Four places in a toy car kit need something on a plain 2 mm steel shaft to stop it, or a neighbour, from sliding. One part should do all four.

- On each wheel axle it sits between a plywood plate and the wheel's boss, which are 3.25 mm apart. It is home against the boss, turns with the axle, and must leave 0.25 mm free at the plate. The plate's hole is 2.2 mm.
- On the upright caster pin, one sits on top of a 5 mm bush.
- Another sits under the same bush, against its 4 mm lower end. There it also keeps a plate with a 4.2 mm hole from dropping off when the car is lifted: well under 1 N.
- Round the lower one there is room for 12 mm diameter.
- Fitted by hand, without tools; the shaft's ends are chamfered 0.3 mm.
- 120,000 a year.

A 3.25 mm gap less 0.25 mm of play makes the length 3 mm, so the child pushes the collar home and the play is right without measuring.

The grip has to come from the bore alone. It is 1.94 mm on a 2 mm shaft, a stretch of 3%, which HDPE takes without cracking. The push is estimated at 45 N, still to be tested with children. A 0.3 mm lead-in at both ends lets it start from either side.

The caster plate's 4.2 mm hole sets the diameter: at 5.5 mm the wide face overlaps the plate by 0.65 mm all round, plenty for its weight.

At 120,000 a year it is injection moulded. The outside tapers by 1 degree from the wide face so that it leaves the mould, and the far edge is rounded 0.3 mm. The bore is straight between its lead-ins, so it grips over its length.

The part in build123d (millimetres):

```python
"""Collar."""

import math
from build123d import *

SOFT_BORE = 1.94  # in polythene: 45 N
LEAD_IN = 0.3
COLLAR_D, COLLAR_L = 5.5, 3
DRAFT = math.tan(math.radians(1))
ON_BASE = (Align.CENTER, Align.CENTER, Align.MIN)


def bore_section(low, high, bore, draft=0):
    """Half section of a bore for a 2 mm shaft, with a lead-in at each end; straight, unless a draft widens it from its middle."""
    middle, mouth = (low + high) / 2, bore / 2 + draft * ((high - low) / 2 - LEAD_IN)
    with BuildSketch(Plane.XZ) as section:
        Polygon((0, low), (mouth + LEAD_IN, low), (mouth, low + LEAD_IN), (bore / 2, middle), (mouth, high - LEAD_IN), (mouth + LEAD_IN, high), (0, high), align=None)
    return section.sketch


with BuildPart() as collar:
    Cone(COLLAR_D / 2, COLLAR_D / 2 - DRAFT * COLLAR_L, COLLAR_L, align=ON_BASE)
    fillet(collar.edges().filter_by(GeomType.CIRCLE).sort_by(Axis.Z)[-1], 0.3)
    revolve(bore_section(0, COLLAR_L, SOFT_BORE), Axis.Z, mode=Mode.SUBTRACT)

result = collar.part
```
